At each end of a vehicle's electronics housing, this link ties the end cap to two bars that are fixed to the frame, and it must let go quickly when the housing is lifted out; 1,200 a year, in sea water. The cap's face and the bars' ends lie in one plane: from the housing's axis, the cap's two lowest M3 screws are 27 mm to either side and 46.8 mm down, and the bars' M3 threads are 27 mm to either side and 57.8 mm down. Cable fittings on the cap reach 43.4 mm down within 17.5 mm of the middle, and a knock of 5 g on the 2.5 kg housing puts about 60 N on each link, in any direction.

Since all four screws start from one plane, a flat plate does the job and needs no bend. It is laser-cut from 3.18 mm (1/8 inch) aluminium sheet, drilled with four 3.4 mm holes, and anodised. A thickness of 3.42 mm would take the same screws, but it is a steel gauge that aluminium sheet isn't stocked in.

The worst pull is along the housing. Each side then takes 30 N over the 11 mm between its two screws, and 9.5 mm of width is left beside the upper hole: 30 x 11/(9.5 x 3.18²/6) = 21 MPa. The plate could be thinner for strength, but this stays flat under the screw heads.

It is 64 mm wide and 20.5 high. The upper edge dips to 52 mm below the axis in the middle, so the lowest cable fittings stay about 6 mm clear and a thin socket can reach them.

The plate stays under the cap's own screws. To free the housing, the owner undoes only the two lower ones at each end, and no seal is disturbed.

The part in FreeCAD (millimetres):

```python
"""Housing yoke. It stays under the two lowest screws of an end cap, about whose axis it is drawn."""

import math
import FreeCAD as App
import Part
from FreeCAD import Vector

CLEAR = {2: 2.4, 2.5: 2.9, 3: 3.4, 4: 4.5, 5: 5.5}  # clearance holes
MAIN = dict(circle=108, clock=30)
CLIP_T = 6.35
CLIP_FLOOR = -61
CLIP_Y = MAIN["circle"] / 2 * math.sin(math.radians(MAIN["clock"]))
CLIP_EYE = -MAIN["circle"] / 2 * math.cos(math.radians(MAIN["clock"]))
YOKE_T, YOKE_HALF = 3.18, [(32, -62.5, 4), (32, -42, 4), (22, -42, 3), (16, -52, 4)]


def mirrored(half):
    """A whole outline from its half; the other half lies at -x."""
    return half + [(-x, y, r) for x, y, r in reversed(half)]


def outline(corners):
    """A face through corners (x, y, radius)."""
    spans = []
    for before, (x, y, r), after in zip(corners[-1:] + corners[:-1], corners, corners[1:] + corners[:1]):
        corner = Vector(x, y, 0)
        a, b = ((Vector(p[0], p[1], 0) - corner).normalize() for p in (before, after))
        half = a.getAngle(b) / 2
        middle = (a + b).normalize()
        spans.append((corner + a * (r / math.tan(half)), corner + middle * (r / math.sin(half) - r), corner + b * (r / math.tan(half))))
    edges = []
    for span, following in zip(spans, spans[1:] + spans[:1]):
        edges.append(Part.Arc(*span).toShape())
        edges.append(Part.LineSegment(span[-1], following[0]).toShape())
    return Part.Face(Part.Wire(edges))


YOKE_HOLES = [(s * CLIP_Y, z) for z in (CLIP_EYE, CLIP_FLOOR + CLIP_T / 2) for s in (-1, 1)]

yoke = outline(mirrored(YOKE_HALF)).extrude(Vector(0, 0, YOKE_T))
for x, y in YOKE_HOLES:
    yoke = yoke.cut(Part.makeCylinder(CLEAR[3] / 2, YOKE_T + 2, Vector(x, y, -1)))

result = yoke
Part.show(result)
```
